- Gives the front of an exoskeleton's right sole its grip, and covers eight open pockets in its underside.
- Datum: the ankle axis, sizes forward, with the sole set to the shortest shoe; widths are inward from the leg's middle plane.
- The underside is flat from 98 to 140 forward, then curves up with a radius of 180 mm.
- The sole's edges are at 15 and 102 inward at 110 forward, 0 and 112 at 145, 3 and 109 at 180, 23 and 89 at 206. Its tip is at 216.
- The pockets lie between 119 and 163 forward.
- M4 screws, with heads below the sole, may sit in the sole's holes at 70, 82, 94, 106, 118 or 130 forward, 39.5 and 80.5 inward. They are moved when the shoe size changes, with the tread in place.
- Up to 750 N on the flat part; push-off at the tip.
- Wet, oily or dusty ground. 120 a year.

Nitrile rubber grips dry ground and stands oil. But a face left smooth between opposite notches, for up to 100 mm, would keep a film of water or oil under it, and the foot could slip. So a groove 2 mm wide and 1 mm deep runs from each notch to the one opposite, and the film has at most 7 mm to go to a groove or an end. Once the grooves are worn away, the tread must be replaced. Its grip must still be tried on wet and oily floors. On the flat, 42 mm long and roughly 95 mm wide, 750 N press with only about 0.2 MPa, so 3 mm of sheet is enough to cover the pockets. The grooves cross these near the middle of their 13 mm length, where the sheet bends half as hard as at their edges, so the 2 mm left there are stressed only 1/2 × (3/2)² = 1.1 times as high.

Bending 3 mm sheet to a 180 mm radius stretches its face by about 0.8%. So the tread needs no moulded shape: it is grooved and cut flat, and bonded round the curve. It is 118.5 mm long, from 98 forward up the curve to the tip, and its sides stay 1 mm inside the sole's edge, measured across the foot, so that it does not catch and peel. Its end is square, so up there its face reaches 1.2 mm further forward than its bonded side; it is the face that ends at 215, 1 mm inside the sole's tip. At the two corners of this end the face is only 0.2 mm inside the sole's round edge, so rubber that stands out there after bonding must be trimmed off. The bare sole then touches the ground only once the heel has lifted by some 73°, and in walking the toe leaves the ground at about 60°. A tread that ended at 206 would leave push-off to the bare sole from some 38°.

Notches 5 mm deep at a pitch of 14.8 mm divide both edges into lugs. They are 5 mm wide at the mouth and taper inward; where one reaches over a pocket's edge, it leaves a small opening. Six 9 mm holes let the screw heads and a key through at 106, 118 and 130 forward, and the other positions lie behind the tread, so it stays on when the shoe size is changed. At 94 the head, 7.6 mm across, clears the tread by only 0.2 mm, so the tread must not be bonded further back.

CAD program (FreeCAD, mm):

```python
"""Right toe tread, about the ankle axis: x backward, z up. It is drawn as the left one, with y inward, and mirrored, so that inward is -y."""

import math
import FreeCAD as App
import Part
from FreeCAD import Vector

SIDES = (-1, 1)
HEAD_ROOM = 9  # round an M4 button head
FOOT_Y = 60
SOLE_Z = -101
TREAD_T = 3
SOLE = [(54, 60), (47, 28), (35, 5), (20, -14), (0, -18), (-20, -14), (-32, 8), (-48, 25), (-75, 27), (-110, 15), (-145, 0), (-180, 3), (-206, 23), (-216, 56),
        (-206, 89), (-180, 109), (-145, 112), (-110, 102), (-75, 93), (-45, 95), (-15, 104), (15, 107), (42, 93)]
TOE_FLAT = (-140, -98)
TOE_R = 180
ARCH_WINDOW = (-72, 66, 26)  # x, length, width
RAIL_W = 15
TOE_SCREW_X = -130
TOE_STEP = 12
TOE_SETTINGS = 6
TREAD_NOTCH = 5
TREAD_PITCH = 14
TREAD_GROOVE = (2, 1)  # width, depth; it lets water and oil out to the notches
RAILS = [FOOT_Y + side * (ARCH_WINDOW[2] + RAIL_W) / 2 for side in SIDES]
TOE_CAP_HOLES = [(TOE_SCREW_X + k * TOE_STEP, y) for y in RAILS for k in range(TOE_SETTINGS)]


def steps(start, end, count):
    return [start + (end - start) * k / count for k in range(count + 1)]


def sole_outline():
    curve = Part.BSplineCurve()
    curve.interpolate(Points=[Vector(x, y, 0) for x, y in SOLE], PeriodicFlag=True)
    return Part.Face(Part.Wire([curve.toShape()]))


def rocker(flat, radius, way, reach, down=0):
    """From the end of a flat of the sole, the arc on which it rises; down: so far under it."""
    rise = math.asin(reach / radius)
    return [Vector(flat + way * (radius + down) * math.sin(a), 0, SOLE_Z + radius - (radius + down) * math.cos(a)) for a in (0, rise / 2, rise)]


def tread_marks(flat, way, reach):
    """The two ends of a tread in the flat, and its notches between them."""
    start, bend = flat[::way]
    end = bend + way * reach
    return steps(start, end, round(abs(end - start) / TREAD_PITCH))


def rolled_on(x, bend, radius, way):
    """From a place on the flat tread to where it lies on the sole: a frame on the rocker's axis, with the tread straight below it."""
    rolled = max(way * (x - bend), 0)
    turn = App.Rotation(Vector(0, 1, 0), -way * math.degrees(rolled / (radius + TREAD_T / 2)))
    return App.Placement(Vector(x - way * rolled, 0, SOLE_Z + radius), turn)


def tread_rows(flat, radius, way, reach):
    """A tread in the flat, as rows of (x, y, y): the sole's outline, a little smaller, with a notch at every pitch."""
    sole, bend, marks = sole_outline(), flat[::way][1], tread_marks(flat, way, reach)
    tip = steps(marks[-2] + way * TREAD_NOTCH / 2, marks[-1], 4)[1:]  # the last lug follows the sole's round tip
    stations = [(marks[0], 1), *[(x + way * k * TREAD_NOTCH / 2, 1 + TREAD_NOTCH * (abs(k) < 1)) for x in marks[1:-1] for k in (-1, -0.3, 0.3, 1)], *[(x, 1) for x in tip]]
    rows = []
    for x, inset in stations:
        face = rolled_on(x, bend, radius, way).multVec(Vector(0, 0, -radius - TREAD_T)).x  # on the rocker, the tread's face reaches furthest out
        across = sole.common(Part.makeLine(Vector(face, -50, 0), Vector(face, 150, 0)))
        low, high = sorted(v.Y for v in across.Vertexes)
        rows.append((x, low + inset, high - inset))
    return rows


def tread(flat, radius, way, reach):
    """A rubber tread under a flat of the sole and its rocker, its edges notched into lugs, with a groove from each notch to the one opposite."""
    start, bend = flat[::way]
    middle, sections = radius + TREAD_T / 2, []
    for x, low, high in tread_rows(flat, radius, way, reach):
        place = rolled_on(x, bend, radius, way)
        corners = [place.multVec(Vector(0, y, -middle + z)) for y, z in ((low, -TREAD_T), (high, -TREAD_T), (high, TREAD_T), (low, TREAD_T))]
        sections.append(Part.Wire([Part.makeLine(a, b) for a, b in zip(corners, corners[1:] + corners[:1])]))

    upper, lower = [rocker(bend, radius, way, reach + 2, down) for down in (0, TREAD_T)]
    top, bottom = Vector(start - way, 0, SOLE_Z), Vector(start - way, 0, SOLE_Z - TREAD_T)
    profile = Part.Face(Part.Wire([
        Part.Arc(*upper).toShape(),
        Part.makeLine(upper[2], lower[2]),
        Part.Arc(*lower).toShape(),
        Part.makeLine(lower[0], bottom),
        Part.makeLine(bottom, top),
        Part.makeLine(top, upper[0]),
    ]))
    piece = profile.translated(Vector(0, -120, 0)).extrude(Vector(0, 240, 0))
    piece = piece.common(Part.makeLoft(sections, True, True))

    width, depth = TREAD_GROOVE
    groove = Part.makeBox(width, 240, 2 * depth, Vector(-width / 2, -120, -radius - TREAD_T - depth))
    return piece.cut([groove.transformed(rolled_on(x, bend, radius, way).toMatrix()) for x in tread_marks(flat, way, reach)[1:-1]])


TOE_TREAD = (TOE_FLAT, TOE_R, -1, 76.5)  # its face ends 1 mm inside the sole's tip
TOE_HOLES = [(at, HEAD_ROOM) for at in TOE_CAP_HOLES if at[0] < TOE_FLAT[1]]


def holed_tread(sizes, screws):
    # the screws come out through it
    holes = [Part.makeCylinder(d / 2, 3 * TREAD_T, Vector(*at, SOLE_Z - 2 * TREAD_T)) for at, d in screws]
    return tread(*sizes).cut(holes)


def make_left_toe_tread():
    return holed_tread(TOE_TREAD, TOE_HOLES)


result = make_left_toe_tread().mirror(Vector(0, 0, 0), Vector(0, 1, 0))
Part.show(result)
```
